A rotary axis has its two ball bearings preloaded by a wave washer, and this part backs that washer up. Datum is the front face of the belt pulley on the same shaft, which this part touches.

The shaft is 11.99 mm and has a neck of 11.4 mm, 4 mm wide, centred 3.8 mm from the datum. The rear bearing's inner ring starts at 9.0 mm. Between it and this part sits the washer, 17 mm outside and 12.3 mm inside, 0.4 mm high when it pushes with 70 N. The part must hold that push for good, be set against it during assembly, and slide off the rear end for repairs. It turns with the shaft at up to 50 rpm, inside a 30.9 mm hole in a plate. Air is dry and dusty. One per axis, 600 axes a year.

The bearing ring starts at 9.0 mm and the washer takes 0.4 mm, so the collar is 8.6 mm long. At 18 mm across it covers the whole 17 mm washer and turns well clear of the plate's hole.

It is held by two opposed M4 set screws, through one cross hole 3.8 mm from the rear face, over the middle of the shaft's neck. The neck is wider than the screws' tips, so the collar can be pushed against the washer with 70 N and locked where it then stands. The 3 mm wall gives the screws their thread.

A 12 mm reamed bore slides on the shaft. All edges are chamfered by 0.5 mm, so that the collar starts easily. It is a small turned part with a cross thread, which suits 11SMnPb30, a steel that cuts cleanly. Nickel plating keeps it from rusting.

The part in build123d (millimetres):

```python
"""Spindle collar."""

from build123d import *

EDGE = 0.5  # chamfer on the bore's and the outside's edges
SPINDLE_D = 12
COLLAR_D = 18
COLLAR_L = 8.6
COLLAR_SCREW_D = 4
COLLAR_SCREW_Z = 3.8


def half_section(points):
    """A sketch of (radius, z) corners, to revolve about Z."""
    with BuildSketch(Plane.XZ) as section:
        with BuildLine():
            Polyline(*points, close=True)
        make_face()
    return section.sketch


def bush_section(d, bore, length, edge=EDGE, lead=EDGE):
    """Corners of a plain bush with all four edges chamfered."""
    r, b = d / 2, bore / 2
    return [(b + lead, 0), (r - edge, 0), (r, edge), (r, length - edge), (r - edge, length), (b + lead, length), (b, length - lead), (b, lead)]


with BuildPart() as collar:
    revolve(half_section(bush_section(COLLAR_D, SPINDLE_D, COLLAR_L)), Axis.Z)
    with Locations((0, 0, COLLAR_SCREW_Z)):
        Cylinder(COLLAR_SCREW_D / 2, COLLAR_D, rotation=(0, 90, 0), mode=Mode.SUBTRACT)

result = collar.part
```
